To give a toy robot its crawler look, a rigid track pod hangs on the left of the nose and hides the roller that really carries it. Taking x from the rear axle (forward negative), z from the floor and y outward from the middle plane, the roller is 16 mm across and 6 wide, centred at x -95, z 8, y 35, on a 2 mm pin that ends at y 41. A plate closes the inner side from y 27 and is held by 2.2 × 6.5 mm thread-forming screws at (x, z) = (-88, 22), (-70, 20) and (-54, 24), on faces at y 30.8; 5 mm of each screw enters the pod. On the plate's front edge, at about z 15, the stub of its moulding gate needs 0.7 mm of room. The pod may fill x -115 to -38, up to z 50 and y 50, and nothing but the roller may touch the floor. A child can push down on it with 50 N. Production is 100,000 a year.

Nothing on the pod moves except the hidden roller, so track, sprockets and side panel can be one ABS moulding, drawn sideways. Its outline wraps three corners with radii of 14, 9.7 and 10.5 mm. Twenty-two tread bars only 0.4 mm high stay about 1.3 mm off the floor and taper outward, so they leave the mould without slides.

The shell is 1.8 mm thick round the track and 1.5 mm behind the panel, which is sunk 0.5 mm inside a thin rim. Two domed sprockets stand on it, hollowed from behind to keep them from getting thick.

Below, a window lets the roller through. It runs in from the open side and its edges lean 4 degrees, so the core forms it. A boss beside the roller holds the pin in a blind seat 2.8 mm deep. The lead-in takes 0.3 mm of that and the pin's chamfer 0.2 mm, so 2.3 mm bears. With half of a 50 N push there, the pressure is 25 / (2 × 2.3) = 5.4 MPa, far below the 40 MPa or so at which ABS yields. Three more bosses take the plate's screws.

The part in build123d (millimetres):

```python
"""Left pod shell.

It comes out in the frame of the toy's body, which rides 4.5 degrees nose down: the origin lies 8 mm above the rear axle, and left is -y.
pod_plane() takes the brief's y, and what is sketched on it takes the brief's x and z.
"""

import math
from functools import cache
from build123d import *

WHEEL_R = 31
RAKE = 4.5
AXLE_Z = -8
BODY = Pos(0, 0, WHEEL_R) * Rot(0, -RAKE, 0) * Pos(0, 0, -AXLE_Z)
DRAFT = 1
SHUT_OFF = 4  # the lean of a window's edges, where the mould's halves shut on each other
WALL, THIN = 1.8, 1.5  # body mouldings, small mouldings
COVE = 0.8
SMALL = dict(d=2.2, length=6.5, head=4.2, high=1.83, pilot=1.75, hole=2.5, boss=4.6, well=4.8)
PIN_SEAT = 2.05
POD = [(-96.5, 16.2, 14), (-51, 11.7, 9.7), (-59.3, 36.3, 10.5)]
POD_IN, POD_OUT, POD_RIM, POD_SINK = 27, 43.5, 1.2, 0.5
BARS, BAR_LONG, BAR_HIGH, BAR_END = 22, 4.4, 0.4, 40.5
SPROCKET_Y, SPROCKET_DOME, NOTCHES = 44.2, 1, 12
ROLLER_X, ROLLER_R, ROLLER_Y, ROLLER_WIDE, ROLLER_PIN = -95, 8, 35, 6, 12
POD_SCREWS, POD_WELL = [(-88, 22), (-70, 20), (-54, 24)], 3.8
GATE_ROOM = 0.7


def step(point, length, angle):
    return point[0] + length * math.cos(math.radians(angle)), point[1] + length * math.sin(math.radians(angle))


def left(y):
    """The upright plane y to the left of the middle: it is sketched in x and z, and faces left."""
    return Plane.XZ.offset(y)


def posts(plane, spots, d, height, taper=DRAFT, mode=Mode.ADD):
    """Round posts or cored holes, d across on the plane. They narrow away from it by the taper; a negative height runs backward."""
    end = d / 2 - abs(height) * math.tan(math.radians(taper))
    with Locations(plane):
        with Locations(*[Pos(*spot) * Rot(180 * (height < 0), 0, 0) for spot in spots]):
            stand = (Align.CENTER, Align.CENTER, Align.MIN)
            Cone(d / 2, end, abs(height), align=stand, mode=mode) if taper else Cylinder(d / 2, abs(height), align=stand, mode=mode)


def holes(plane, spots, d, depth, lead=0.3):
    """Straight cored holes with a lead-in."""
    posts(plane, spots, d, depth, 0, Mode.SUBTRACT)
    if lead:
        posts(plane, spots, d + 2 * lead, math.copysign(1.2 * lead, depth), 45, Mode.SUBTRACT)


def pilots(plane, spots, d, depth):
    """Deep cored holes with a lead-in and half a degree of draft."""
    posts(plane, spots, d, depth, 0.5, Mode.SUBTRACT)
    posts(plane, spots, d + 0.6, math.copysign(0.36, depth), 45, Mode.SUBTRACT)


def blocks(plane, spots, long, wide, height, radius=0, taper=DRAFT, mode=Mode.ADD):
    """Drafted ribs, pads or pockets, sized on the plane like posts."""
    less = abs(height) * math.tan(math.radians(taper))
    for spot in spots:
        with BuildSketch(plane) as foot:
            with Locations(spot):
                RectangleRounded(long, wide, radius) if radius else Rectangle(long, wide)
        with BuildSketch(plane.offset(height)) as top:
            with Locations(spot):
                RectangleRounded(long - 2 * less, wide - 2 * less, max(radius - less, 0.2)) if radius else Rectangle(long - 2 * less, wide - 2 * less)
        loft([foot.sketch, top.sketch], ruled=True, mode=mode)


def belt(plane, circles, grow=0):
    """The outline of a belt round circles (x, y, radius) that are listed anticlockwise."""
    runs = []
    for (x0, y0, r0), (x1, y1, r1) in zip(circles, [*circles[1:], circles[0]]):
        out = math.degrees(math.atan2(y1 - y0, x1 - x0) - math.acos((r0 - r1) / math.hypot(x1 - x0, y1 - y0)))
        runs.append((step((x0, y0), r0 + grow, out), step((x1, y1), r1 + grow, out)))
    with BuildSketch(plane) as shape:
        with BuildLine():
            for (start, end), (after, _) in zip(runs, [*runs[1:], runs[0]]):
                run = Line(start, end)
                TangentArc(end, after, tangent=run % 1)
        make_face()
    return shape.sketch


def pod_plane(y):
    """A side plane of the left pod, sketched in x and the height over the floor."""
    return Plane(BODY.inverse() * left(y).location)


POD_FLARE = (POD_OUT - POD_IN) * math.tan(math.radians(DRAFT))
ROLLER = (ROLLER_X, ROLLER_R)


def roller_window():
    with BuildPart() as window:
        blocks(pod_plane(POD_IN - 1), [(ROLLER_X, 3)], 2 * ROLLER_R + 2.8, 10, ROLLER_Y + ROLLER_WIDE / 2 + 1.6 - POD_IN, 0, SHUT_OFF)
    return window.part


@cache
def make_pod_shell_left():
    panel = POD_OUT - POD_SINK
    with BuildPart() as pod:
        loft([belt(pod_plane(POD_IN), POD, POD_FLARE), belt(pod_plane(POD_OUT), POD)], ruled=True)
        fillet(pod.faces().sort_by(Axis.Y)[0].edges(), 0.5)
        extrude(belt(pod_plane(panel), POD, -POD_RIM), 1, mode=Mode.SUBTRACT)
        # Tread bars
        track = belt(Plane.XY, POD, POD_FLARE).wire()
        with BuildPart():
            for k in range(BARS):
                spot, way = track @ ((k + 0.3) / BARS), track % ((k + 0.3) / BARS)
                bar = Plane(pod_plane(POD_IN) * Pos(spot) * Rot(0, 0, math.degrees(math.atan2(way.Y, way.X))))
                blocks(bar, [(0, 0)], BAR_LONG + 0.4, 2.4, BAR_END - POD_IN)
            loft([belt(pod_plane(POD_IN), POD, POD_FLARE + BAR_HIGH), belt(pod_plane(POD_OUT), POD, BAR_HIGH)], ruled=True, mode=Mode.INTERSECT)
        # False sprockets
        for x, z, radius in POD[:2]:
            hub = Plane(pod_plane(0) * Pos(x, z))
            with BuildSketch(Plane(hub * Rot(90, 0, 0))):
                with BuildLine():
                    Polyline((0, SPROCKET_Y + SPROCKET_DOME), (0, panel - 0.5), (radius - 0.7, panel - 0.5), (radius - 0.8, SPROCKET_Y - 0.5), (radius - 1.3, SPROCKET_Y))
                    TangentArc((0, SPROCKET_Y + SPROCKET_DOME), (radius - 1.3, SPROCKET_Y), tangent=(1, 0))
                make_face()
            revolve(axis=Axis(hub.origin, hub.z_dir))
            with BuildSketch(hub.offset(POD_OUT + 0.05)):
                with PolarLocations(radius - 0.8, NOTCHES):
                    SlotOverall(0.38 * radius, 0.16 * radius)
            extrude(amount=2, mode=Mode.SUBTRACT)
        # The hollow, with bosses for three screws and the roller's pin
        with BuildPart(mode=Mode.SUBTRACT) as hollow:
            loft([belt(pod_plane(POD_IN), POD, POD_FLARE - WALL), belt(pod_plane(panel - THIN), POD, -WALL)], ruled=True)
            fillet(hollow.faces().sort_by(Axis.Y)[0].edges(), COVE)
            for x, z, radius in POD[:2]:
                posts(pod_plane(panel - THIN), [(x, z)], 2 * radius - 6.5, 1.4, 30)
            posts(pod_plane(POD_IN + POD_WELL), POD_SCREWS, SMALL["boss"], 14, -0.5, Mode.SUBTRACT)
            posts(pod_plane(ROLLER_Y + ROLLER_WIDE / 2 + 0.2), [ROLLER], 4.4, 6, -DRAFT, Mode.SUBTRACT)
        add(roller_window(), mode=Mode.SUBTRACT)
        # A scallop inside the rim clears the plate's gate
        posts(pod_plane(POD_IN), [step(POD[0], POD[0][2] + POD_FLARE - WALL + GATE_ROOM - 3, 180 + RAKE)], 6, WALL, mode=Mode.SUBTRACT)
        pilots(pod_plane(POD_IN + POD_WELL), POD_SCREWS, SMALL["pilot"], 10.2)
        holes(pod_plane(ROLLER_Y + ROLLER_WIDE / 2 + 0.2), [ROLLER], PIN_SEAT, (ROLLER_PIN - ROLLER_WIDE) / 2 - 0.2)
    return pod.part


result = make_pod_shell_left()
```
